Background: a mower's track runs on a toothed ring. This wheel joins that ring to the drive shaft's steel hub.

Datum: wheel axis; z outboard from the track's middle (mm).

- Steel hub: a hexagon 19 across flats from z = -5 to 9, and a round neck 16 across from z = -8 to -5. Both end faces stay free. An M6 screw with a 12 mm washer clamps the outboard face.
- Toothed ring: seven equally spaced sockets on radius 68, 8.4 across, open outboard at z = 0, with floors at z = -3. A 4.2 mm thread-forming screw enters through each from inboard and reaches z = 10. The ring's rim surrounds the wheel at radius 89, from z = 9 out to z = 22. Inboard of z = 9, its pockets for the track's lugs reach in to radius 78.
- Bearing housing, 33 across, ends at z = -9.5.
- A soft cap with a 16.4 mm spigot closes the middle from outside.
- Torque 10 N m at peak, both ways; radial load 320 N at z = 0.
- Nothing beyond z = 34. Mud and rain. 40,000 a year.

Reversing torque is the main load on the hub, so the wheel is moulded round it and has no play there. On the hexagon, 10 N m gives a peak pressure of 2 × 10,000 / (14 × 11²) = 12 MPa, which PA6-GF30 carries. A six-sided sleeve with walls of about 3 mm surrounds it, braced by seven ribs.

Seven bosses, 8 mm across, reach into the ring's sockets and centre it with 0.4 mm of play. Screwed tight, each carries 10 / 0.068 / 7 = 21 N from the torque and 320 / 7 = 46 N from the radial load, 67 N at most. Over the boss's free 21 mm, with a section modulus of 57 mm³, that gives 67 × 21 / 57 = 25 MPa, which PA6-GF30 carries. Each has a moulded 3.5 mm hole for its screw.

The face is dished, from z = 16 at the hub to 25 at the rim, with seven spokes. The fields between them are closed by floors about 2.5 mm thick, which keep out most clippings; a slot of 9 by 16 mm in each lets water out. The outer radius of 86 mm leaves 3 mm inside the ring.

The cap's seat is 16 mm across, so the soft spigot is squeezed by 0.4 mm. Behind a lead-in of 0.4 mm it has 2.5 mm without draft, for an even grip.

The part in build123d (millimetres):

```python
"""Drive wheel."""

import math
from build123d import *

WALL, THIN, DRAFT, LAND = 3, 2.5, 1, 2.9  # LAND: the length of a press seat that has no draft, with its lead-in
PILOT = {2.9: 2.3, 3.5: 2.8, 4.2: 3.3, 4.8: 3.8}  # holes for thread-forming screws
GROOVE = 6  # half width of the ring's toothed part, where the track's lugs run
WHEEL_R, WHEEL_FACE, WHEEL_HUB, SPOKES, SPOKE_TURN = 86, 25, 16, 7, 90
WHEEL_WINDOW, WINDOW_FLOOR = [(14, 0, 4), (67, -26, 6), (72, 0, 60), (67, 26, 6)], 12
WHEEL_SCREW_R = 68
WHEEL_BOSS = 8
SHAFT_END = 6
HEX_L = 14
WHEEL_INSERT = 19
INSERT_NECK = (16, 3)
CAP_SEAT = 16


def oblong(w, h, r, x=0, y=0):
    return [(x + w / 2, y - h / 2, r), (x + w / 2, y + h / 2, r), (x - w / 2, y + h / 2, r), (x - w / 2, y - h / 2, r)]


def polar(r, angle):
    return r * math.cos(math.radians(angle)), r * math.sin(math.radians(angle))


def outline(corners, z=0, inset=0):
    """A face through corners (x, y, radius), counter-clockwise, with its sides moved in by inset."""
    points, turns = [Vector(x, y, z) for x, y, _ in corners], []
    for k, (p, (_, _, r)) in enumerate(zip(points, corners)):
        a, b = (p - points[k - 1]).normalized(), (points[(k + 1) % len(points)] - p).normalized()
        p, left = p + Vector(0, 0, 1).cross(a + b) * (inset / (1 + a.dot(b))), math.copysign(1, a.cross(b).Z)
        r, half = r and max(r - left * inset, 0.3), math.radians(a.get_angle(b)) / 2
        turns.append((p - a * r * math.tan(half), p + (b - a).normalized() * r * (1 / math.cos(half) - 1), p + b * r * math.tan(half), r))
    edges = []
    for k, (start, middle, end, r) in enumerate(turns):
        edges += [Edge.make_line(turns[k - 1][2], start)] + ([Edge.make_three_point_arc(start, middle, end)] if r else [])
    return Face(Wire(edges))


def drafted(corners, root, tip, draft=DRAFT, inset=0):
    """A prism that has the outline at root, and narrows toward tip."""
    lean = abs(tip - root) * math.tan(math.radians(draft))
    return Solid.make_loft([outline(corners, root, inset).outer_wire(), outline(corners, tip, inset + lean).outer_wire()], ruled=True)


def profile(points):
    """A half section (r, z) to revolve."""
    return Face(Wire.make_polygon([(r, 0, z) for r, z in points]))


def post(root, tip, d, draft=0.6):
    """A boss or core pin along z that is d across at its tip."""
    lean = abs(tip - root) * math.tan(math.radians(draft))
    return Solid.revolve(profile([(0, root), (d / 2 + lean, root), (d / 2, tip), (0, tip)]), 360, Axis.Z)


def rod(start, end, d):
    return post(start, end, d, 0)


def hole(mouth, end, d, draft=0, lead=0.4):
    """A hole with a lead-in at its mouth."""
    way, lean = math.copysign(1, end - mouth), abs(end - mouth) * math.tan(math.radians(draft))
    return Solid.revolve(profile([(0, mouth - way), (d / 2 + lead, mouth - way), (d / 2 + lead, mouth), (d / 2, mouth + way * lead), (d / 2 - lean, end), (0, end)]), 360, Axis.Z)


def rib(r0, r1, root, tip, t=2):
    """A radial rib on +x."""
    return drafted(oblong(r1 - r0, t, 0, (r0 + r1) / 2), root, tip, 0.6)


def hexagon(af):
    return [(*polar(af / math.sqrt(3), 60 * k), 0) for k in range(6)]


def insert_blank():
    (d, long), low = INSERT_NECK, SHAFT_END - HEX_L
    return Solid.extrude(outline(hexagon(WHEEL_INSERT), low + long), (0, 0, HEX_L + WALL - long)) + rod(low, low + long, d)


turn, recess = SPOKE_TURN + 180 / SPOKES, SHAFT_END + WALL
face = [(0, WHEEL_HUB), (18, WHEEL_HUB), (20, WHEEL_HUB - 2), (22, WHEEL_HUB - 2), (24, WHEEL_HUB), (73, WHEEL_FACE - 3), (75, WHEEL_FACE), (82, WHEEL_FACE), (WHEEL_R - 0.3, WHEEL_FACE - 3), (WHEEL_R, 10)]
back = [(WHEEL_R - WALL, 10), (WHEEL_R - 3.3, WHEEL_FACE - 4.5), (81, WHEEL_FACE - WALL), (76.5, WHEEL_FACE - WALL), (74.5, WHEEL_FACE - 6), (25, WHEEL_HUB - WALL), (23, WHEEL_HUB - 5), (19, WHEEL_HUB - 5), (17, WHEEL_HUB - WALL), (0, WHEEL_HUB - WALL)]
below = Solid.revolve(profile([(0, 0), (74, 0), (74, WHEEL_FACE - 5), (21, WHEEL_HUB - 3.5), (0, WHEEL_HUB - 2)]), 360, Axis.Z)
with BuildPart() as p:
    revolve(profile(face + back), Axis.Z)
    with PolarLocations(0, SPOKES, turn):
        add(drafted(WHEEL_WINDOW, WHEEL_FACE, WINDOW_FLOOR - THIN, 10, -THIN) & below)
    add([post(WHEEL_HUB - 1, SHAFT_END, CAP_SEAT + 5), drafted([(x, y, 3) for x, y, _ in hexagon(WHEEL_INSERT + 6.5)], WHEEL_HUB - 2.5, SHAFT_END - HEX_L + 1)])
    with PolarLocations(0, SPOKES, SPOKE_TURN):
        add(rib(11, 30, WHEEL_HUB - 2.5, -4, 2.2))
    with PolarLocations(WHEEL_SCREW_R, SPOKES, SPOKE_TURN):
        add(post(WHEEL_FACE - 4.5, WALL - GROOVE, WHEEL_BOSS))
        add(hole(WALL - GROOVE, WHEEL_FACE - 7, PILOT[4.2] + 0.2, 0.7), mode=Mode.SUBTRACT)
    with PolarLocations(0, SPOKES, turn):
        add([drafted(WHEEL_WINDOW, WHEEL_FACE, WINDOW_FLOOR, 10), drafted(oblong(9, 16, 3, 52), WINDOW_FLOOR + 1, 6, 3)], mode=Mode.SUBTRACT)
    add([hole(WHEEL_HUB, WHEEL_HUB - LAND, CAP_SEAT), post(WHEEL_HUB - LAND, recess, CAP_SEAT - 0.3, 2)], mode=Mode.SUBTRACT)
    add(insert_blank(), mode=Mode.SUBTRACT)

result = p.part
```
